This is the outer wall of a track frame, inside the loop of a rubber track, on a robot of 644 kg. It closes the frame into a box and shields the sliding fork of the front idler.

Measure x from the machine's middle, y forward from the slew axis and z from the wheels' axes. Two flanges, 6.35 mm thick with outer faces at z = +48 and -48, run out from the tub to x = 266, from y = -395 to 80. The beam is welded to them. The idler's axle is at y = 218, and its screw heads reach x = 274. The track's outer edge is at x = 300. A thin cover goes on the outside with two M8 bolts at y = -104 and 44, z = 0, in nuts welded behind the wall; it and the bolt heads need 8 mm. The tensioner's grease nipple must be reached at y = -68.

At worst one track carries the whole 6.3 kN, which enters the lower flange at x = 230. Kerbs and rubble scrape the face. We build 600 a year.

The wall has to land on two flange edges at x = 266 and still pass outside screw heads at x = 274. A flat plate can't do both, so the middle stands out at x = 286 and a strip above and below bends back 35 degrees to the flanges. In 4.76 mm plate the inner face is at x = 281, 7 mm clear of the heads. With the cover and its bolts the whole reaches 293, inside the track's edge.

S355 plate, laser-cut and bent twice, is stiff enough to bridge the 200 mm from the flanges' front end to a rounded point ahead of the idler's axle.

Each slanted strip is welded to its flange from outside, because the inside can't be reached once the box is closed. Plug welds through slots won't do: the flange's end reaches only 2.9 mm in under the strip, so a slot that starts 5.5 mm in from the strip's edge would miss it by 2.6 mm, and the weld would fall into the box. So the strip has no slots, and is welded along its outer edge. There its cut edge and the flange's end form an open groove 2.7 mm deep and 475 mm long, in which even the whole 6.3 kN makes only 5 N/mm2. Two 9 mm holes take the cover's bolts, and a 46 x 24 mm window lets the grease gun in once the cover is off.

CAD program (FreeCAD, mm):

```python
"""Track beam."""

import math
import FreeCAD as App
import Part
from FreeCAD import Vector

T5 = 4.76
BEND_RADIUS = {T5: 9}
CLEARANCE = {8: 9}
BEAM_FACE = 286
BEAM_FLAT = 25
BEAM_EDGE = 270
BEAM_HALF = 48
BEAM_REAR = -395
TRACK_COVER_SCREWS = (-104, 44)


def beam_facets(rear, front, tip):
    """A face with a chamfer above and below, pointed toward the idler."""
    drop, rise = BEAM_FACE - BEAM_EDGE, BEAM_HALF - BEAM_FLAT
    angle = math.atan2(drop, rise)
    reach = BEND_RADIUS[T5] + T5
    setback = reach * math.tan(angle / 2)
    flat = BEAM_FLAT - setback  # the bends start here

    # flat face with a rounded point
    radius = 6
    half = math.atan2(BEAM_FLAT, tip)
    tangent = radius / math.tan(half)
    shoulder = front + tip * setback / BEAM_FLAT
    round_y = front + tip - tangent * math.cos(half)
    round_z = tangent * math.sin(half)
    low = Vector(BEAM_FACE, round_y, -round_z)
    high = Vector(BEAM_FACE, round_y, round_z)
    nose = Vector(BEAM_FACE, front + tip + radius - radius / math.sin(half), 0)
    outline = Part.makePolygon([
        high,
        Vector(BEAM_FACE, shoulder, flat),
        Vector(BEAM_FACE, rear, flat),
        Vector(BEAM_FACE, rear, -flat),
        Vector(BEAM_FACE, shoulder, -flat),
        low,
    ])
    wire = Part.Wire(outline.Edges + [Part.Arc(low, nose, high).toShape()])
    face = Part.Face(wire).extrude(Vector(-T5, 0, 0))

    # slanted strip, from the end of its bend to its outer edge
    part = setback / math.hypot(drop, rise)
    x = BEAM_FACE - drop * part
    y = front - tip * part
    z = BEAM_FLAT + rise * part
    strip = Part.Face(Part.makePolygon([
        Vector(x, rear, z),
        Vector(x, y, z),
        Vector(BEAM_EDGE, front - tip, BEAM_HALF),
        Vector(BEAM_EDGE, rear, BEAM_HALF),
        Vector(x, rear, z),
    ])).extrude(Vector(-math.cos(angle), 0, -math.sin(angle)) * T5)

    # bend between the face and the strip
    bend = Part.Face(Part.makePolygon([
        Vector(BEAM_FACE, rear, flat),
        Vector(BEAM_FACE, y, flat),
        Vector(BEAM_FACE - T5, y, flat),
        Vector(BEAM_FACE - T5, rear, flat),
        Vector(BEAM_FACE, rear, flat),
    ])).revolve(Vector(BEAM_FACE - reach, 0, flat), Vector(0, -1, 0), math.degrees(angle))

    others = [s.mirror(Vector(0, 0, 0), Vector(0, 0, 1)) for s in (bend, strip)]
    return face.multiFuse([bend, strip] + others).removeSplitter()


def make_track_beam():
    """Each slanted strip is welded to its flange along its outer edge."""
    beam = beam_facets(BEAM_REAR, 268, 14)
    back = BEAM_FACE - T5
    holes = [Part.makeCylinder(CLEARANCE[8] / 2, T5, Vector(back, y, 0), Vector(1, 0, 0))
             for y in TRACK_COVER_SCREWS]
    slot = Part.makeBox(T5, 46, 24, Vector(back, -68 - 46 / 2, -24 / 2))  # for the grease gun
    slot = slot.makeFillet(8, [e for e in slot.Edges if e.BoundBox.XLength > T5 / 2])
    return beam.cut(holes + [slot]).removeSplitter()


result = make_track_beam()
Part.show(result)
```
